Two of these halves, meeting at the coil's middle, close the magnetic path of a 40 W flyback transformer, and 200,000 are needed a year. From the meeting plane, each goes over 10.6 mm of a coil former with a 10 mm bore and a 21.8 mm outside diameter, and lies on a moulded bar whose top is 4.8 mm from the coil's axis. With 48 turns and pulses peaking at 1.7 A at 65 kHz, the pair must give about 0.5 mH and stay below 0.3 T, in a fanless case in 45 °C cabinet air.

At 65 kHz a metal core would heat itself with eddy currents, so I use MnZn ferrite, pressed and fired. The E shape with a round leg has no undercut along the pressing direction.

The energy is stored in an air gap. The centre leg is ground 0.2 mm short, which makes 0.4 mm for the pair, while the outer legs are ground flat to meet. The 9.46 mm leg has 70 mm², so inductance is 4π×10⁻⁷ × 48² × 70 mm² / 0.4 mm = 0.51 mH. Peak flux is 4π×10⁻⁷ × 48 × 1.7 / 0.0004 = 0.26 T. A 0.3 mm gap would give 0.34 T, over the limit.

The outer legs have 74 mm² together, so they run no harder than the centre. 

The window, 22.7 mm across and 11 mm deep, clears the former by 0.45 mm each side and 0.4 mm at its end. At 9.5 mm thick, the core just clears the bar.

The part in build123d (millimetres):

```python
"""Core half."""

from build123d import *

CORE_W, CORE_H, CORE_LEG, CORE_WINDOW, CORE_WINDOW_H, AIR_GAP = 29.8, 15.8, 9.5, 22.7, 11, 0.4
UP = (Align.CENTER, Align.CENTER, Align.MIN)

with BuildPart() as core:
    Box(CORE_LEG, CORE_W, CORE_H, align=UP)
    chamfer(core.edges().filter_by(Axis.Z), 0.4)
    Cylinder(CORE_WINDOW / 2, CORE_WINDOW_H, align=UP, mode=Mode.SUBTRACT)
    with Locations((0, 0, AIR_GAP / 2)):
        Cylinder(CORE_LEG / 2 - 0.02, CORE_WINDOW_H, align=UP)

result = core.part
```
